- Needed: 4,000,000 a year, two to a sheet.
- Job: stays for good on the sticky underside of one end of a plate seal, so that gloved fingers can hold that end.
- Datum: the seal's centre. The seal is 80.4 mm wide and ends at x = 71.5 mm with 3 mm corner radii; nothing may stick out past it.
- The seal's end can be torn off along a row of slits at x = 60.95 mm, 0.1 mm wide. The tear must not have to cut this part.
- The plate's top ends at x = 61.5 mm; this part should stay off it when the seal is centred.
- Inboard lies a removable cover over the rest of the adhesive. It peels away at about 1.6 N and must not take this part along.
- Fingers need at least 7 mm of covered length.
- Sees -20 °C, and 105 °C near a heated lid.

Placing four million strips would add a step for every one, so I leave them where they already are: this is the seal's own release liner, siliconised kraft paper 0.08 mm thick, parted from the removable cover by a slit. The die that cuts the seal makes that slit and the outline in the same stroke, so the outer edges and the 3 mm corners come out flush with the film.

The only free size in the outline is where the slit goes. I put it at x = 62 mm. That is 1 mm clear of the tear row's slits, so a tear runs through film alone, and 0.5 mm beyond the plate's top. The strip is then 9.5 mm long, enough for a fingertip. Because the slit goes right through the paper, the cover's peel ends there and the strip stays put.

The price is a band of bare adhesive, about 1 mm wide, between the strip and the tear row.

The model, in CadQuery:

```python
"""Tab liner. The liner beyond a back slit, about the middle of the sheet."""

import cadquery as cq

LINER_T = 0.08
FILM_L = 143
FILM_W = 80.4
FILM_R = 3
STRIP_L = 9.5
LINER_L = FILM_L - 2 * STRIP_L
SLIT_X = LINER_L / 2

strip = (
    cq.Workplane("XY", origin=(SLIT_X, 0, 0))
    .box(STRIP_L, FILM_W, LINER_T, centered=(False, True, False))
    .edges("|Z and >X")
    .fillet(FILM_R)
)

result = strip
```
